A robot's hydraulic tank needs its sides and front closed between a floor plate and a top plate 310 mm apart. The datum is the front face of the tank's back plate, on the centreline; that plate is 364 mm wide. The chassis leaves 185 mm to each side, and two mounting ledges begin 370 mm ahead. A baffle, 210 mm high, is welded across the tank 197 mm ahead of the datum.

With a 77 mm dome on the top plate, the walls hold oil up to 0.4 m deep plus 0.1 bar from the return line, and the machine shakes while it breaks concrete. Two pieces close one tank, so 120 are needed a year.

With two pieces to a tank, I make each one a side and half the front. The L is symmetrical about its mid-height, so the same piece turned over serves the other side. Only one upright seam remains at the front, in the middle, and the front corners are bends instead of welds.

It is laser-cut from 3 mm S355 and bent once with a 6 mm inside radius. The long leg is 369 mm, which stops 1 mm short of the ledges. The short leg is 182 mm to the centreline, leaving 3 mm to the chassis. The ledges rest on the floor plate, and an outside fillet of 3 mm at the wall's foot would strike them, so the seam to the floor is welded from inside, before the baffle and the top plate go in.

Oil and return pressure make 0.0134 MPa at most. Taking the 310 mm height as a strip fixed at both ends, without help from the baffle, the stress is 0.0134 × 310² / (2 × 3²) = 72 MPa, far below the steel's 355 MPa.

The model, in CadQuery:

```python
"""Tank wall. One side and half of the front.

x points forward and z up. The origin lies on the centreline, 253 mm behind the back plate's front face, at the wall's mid-height.
"""

import cadquery as cq

TRACK_LIFT = 91
BELLY_Z = TRACK_LIFT + 136
TANK_X, TANK_Y, TANK_TOP, TANK_T, TANK_PLATE_T, TANK_FLOOR_T = (245, 622), 182, 553, 3, 8, 8  # 44 L with its dome, for 40 L of oil

TANK_H = TANK_TOP - TANK_PLATE_T - BELLY_Z - TANK_FLOOR_T

radius = 6  # inside the bend
back = TANK_X[0] + TANK_PLATE_T
x, y = TANK_X[1] - TANK_T - radius, TANK_Y - TANK_T - radius  # centre of the bend

result = (
    cq.Workplane("XY")
    .moveTo(TANK_X[1], 0)
    .lineTo(TANK_X[1], y)
    .tangentArcPoint((x, TANK_Y), relative=False)
    .lineTo(back, TANK_Y)
    .lineTo(back, TANK_Y - TANK_T)
    .lineTo(x, TANK_Y - TANK_T)
    .tangentArcPoint((TANK_X[1] - TANK_T, y), relative=False)
    .lineTo(TANK_X[1] - TANK_T, 0)
    .close()
    .extrude(TANK_H / 2, both=True)
)
```
